This is the floor of a quadcopter's electronics bay; the four arms are clamped between it and a 2.5 mm aluminium bottom plate. Positions are in mm from the aircraft's centre, y toward the tail.
- Arms on the diagonals: M3 bolts from below at radius 32 and 70. At full thrust an arm pushes the plate up with 445 N at the outer bolt, and the inner bolt pulls it down with 383 N.
- Board stack: M3 screws from below on a 30.5 square. A locating key is screwed on at the centre.
- Speed controller: M3 standoffs at (±36, ±46). Live transistors hang 4 mm above the plate.
- Video transmitter: M3 screws from above on a 30.5 square round (0, 118).
- Deck posts, M3: (±22.5, −181), (±22, 182), (±52, ±71), (±24.5, ±73).
- Two upright camera cheeks, 2.5 thick, with tabs 16 long at (±10.75, −164), to stand without rattle.
- Two 16 mm capacitors lie across y = −105 and −121 and are tied down.
- Keep outside circles of radius 165 round (±216, ±216).
- 1,000 a year, flown dry.

Live transistors sit 4 mm above this plate, so it should insulate. I take 3 mm phenolic laminate, routed from sheet, which needs no tooling for 1,000 a year.

The outline follows what it holds: 116 mm wide round the arm bolts, 75 mm over the bays and 55 mm at the ends, 374 mm long in all. That stays clear of the propeller circles.

Threads in laminate would strip, so the arm, stack, key, controller and transmitter points are 4.2 mm holes for knurled press nuts and standoffs. A nut with a 5.56 mm flange spreads the inner bolt's 383 N over about 10 mm², or 37 MPa, across the face of the sheet. The post holes are plain 3.2 mm.

The cheek slots have 0.05 mm of play, with round reliefs so that square tabs seat fully. Two short slots take the capacitors' tie. Five windows on the centre line and a slot at each side save mass.

CAD program (build123d, mm):

```python
"""Middle plate."""

import math
from build123d import *

ARM_ANGLES = {"front left": -45, "front right": -135, "rear right": 135, "rear left": 45}
PLATE_T = 3
DECK_T = 2.5
M3_CLEAR = 3.2
PRESS_NUT_HOLE = 4.2
STACK = 30.5
RELIEF_R = 1.1  # corner reliefs of tabs and their slots


def both(points):
    """Points and their images across the centre line."""
    return [(s * x, *rest) for x, *rest in points for s in (1, -1)]


def quad(points):
    """Points and their images in all four quarters."""
    return [(x, s * y) for x, y in both(points) for s in (1, -1)]


def polar(r, angle):
    return r * math.cos(math.radians(angle)), r * math.sin(math.radians(angle))


NOSE_HALF, BAY_HALF, WAIST_HALF = 27.5, 37.5, 58
NOSE_Y, TAIL_Y = -186, 188
BODY_SIDE = [(18, NOSE_Y, 4), (NOSE_HALF, NOSE_Y, 4.5), (NOSE_HALF, -152, 6), (BAY_HALF, -142, 5), (BAY_HALF, -90, 9), (WAIST_HALF, -77, 5),
             (WAIST_HALF, 77, 5), (BAY_HALF, 90, 9), (BAY_HALF, 147, 5), (NOSE_HALF, 157, 6), (NOSE_HALF, TAIL_Y, 7)]
MIDDLE_NOSE = (12, -182, 10)
TAIL_POSTS = both([(22, 182)])
FLOOR_POSTS = both([(22.5, -181)]) + TAIL_POSTS + quad([(52, 71)])
CARGO_POST = (24.5, 73)
CARGO_POSTS = quad([CARGO_POST])  # their lower screws also tie the bottom plate
POSTS = FLOOR_POSTS + CARGO_POSTS
STRAP_SLOT = (30.5, 0, 50, 9)  # only the last two count here: length, width of the side slots
FLOOR_WINDOWS = [(0, -62, 28, 42), (0, 58, 28, 34), (0, 118, 20, 40), (0, 172, 24, 14), (0, -141, 22, 14)]  # x, y, width, length
ARM_BOLTS = (32, 70)  # neither stands under a transistor
STACK_R = STACK / math.sqrt(2)
STACK_HOLES = quad([(STACK / 2, STACK / 2)])
ESC_MOUNTS = quad([(36, 46)])
VTX_Y = 118
VTX_HOLES = [(x, VTX_Y + y) for x, y in STACK_HOLES]
CAN_D = 16
CAN_Y = (-105, -121)
CAN_TIE_X, TIE_SLOT = 6, (5, 2.6)
CAMERA_W = 19
CHEEK_T, CHEEK_X = DECK_T, (CAMERA_W + DECK_T) / 2
LOWER_TAB = (-164, 16)
TAB_PLAY = 0.05  # the slots are cut to the sheet as measured


def rounded(corners):
    """A polygon with a radius at each corner."""
    if sum(a[0] * b[1] - b[0] * a[1] for a, b in zip(corners, corners[1:] + corners[:1])) < 0:
        corners = corners[::-1]
    bends, points = [], [Vector(x, y) for x, y, _ in corners]
    for before, here, after, (_, _, r) in zip(points[-1:] + points, points, points[1:] + points[:1], corners):
        back, on = (before - here).normalized(), (after - here).normalized()
        half = math.acos(back.dot(on)) / 2
        bends.append((here + back * r / math.tan(half), here + (back + on).normalized() * (r / math.sin(half) - r), here + on * r / math.tan(half)))
    edges = []
    for (start, middle, end), following in zip(bends, bends[1:] + bends[:1]):
        if start != end:
            edges.append(Edge.make_three_point_arc(start, middle, end))
        if end != following[0]:
            edges.append(Edge.make_line(end, following[0]))
    return Sketch([Face(Wire(edges))])


def about_y(side):
    """The corners of one side, closed by their image in -x."""
    return side + [(-x, y, r) for x, y, r in side[::-1] if x]


def tab_slots(tab):
    """The two slots for a tab of the cheeks, with reliefs for its square corners."""
    y, length = tab
    with BuildSketch() as sketch:
        with Locations(*both([(CHEEK_X, y)])):
            Rectangle(CHEEK_T + TAB_PLAY, length + TAB_PLAY)
            with GridLocations(CHEEK_T + TAB_PLAY, length + TAB_PLAY - 2 * RELIEF_R, 2, 2):
                Circle(RELIEF_R)
    return sketch.sketch


def arm_holes():
    return [polar(r, a) for a in ARM_ANGLES.values() for r in (STACK_R, *ARM_BOLTS)]


with BuildPart() as plate:
    extrude(rounded(about_y([MIDDLE_NOSE, *BODY_SIDE])), PLATE_T)
    with BuildSketch():
        for x, y, width, length in FLOOR_WINDOWS:
            with Locations((x, y)):
                RectangleRounded(width, length, 5)
        with Locations(*both([(WAIST_HALF - 10, 0)])):
            SlotOverall(STRAP_SLOT[2], STRAP_SLOT[3], rotation=90)
        with Locations(*[(CAN_TIE_X, y) for y in (CAN_Y[0] + (CAN_D + TIE_SLOT[1]) / 2, CAN_Y[1] - (CAN_D + TIE_SLOT[1]) / 2)]):
            SlotOverall(TIE_SLOT[0] + TIE_SLOT[1] / 2, TIE_SLOT[1])
        add(tab_slots(LOWER_TAB))
    extrude(amount=PLATE_T, mode=Mode.SUBTRACT)
    with Locations(*POSTS):
        Hole(M3_CLEAR / 2)
    with Locations(*arm_holes(), *VTX_HOLES, *ESC_MOUNTS, (0, 0)):
        Hole(PRESS_NUT_HOLE / 2)

result = plate.part
```
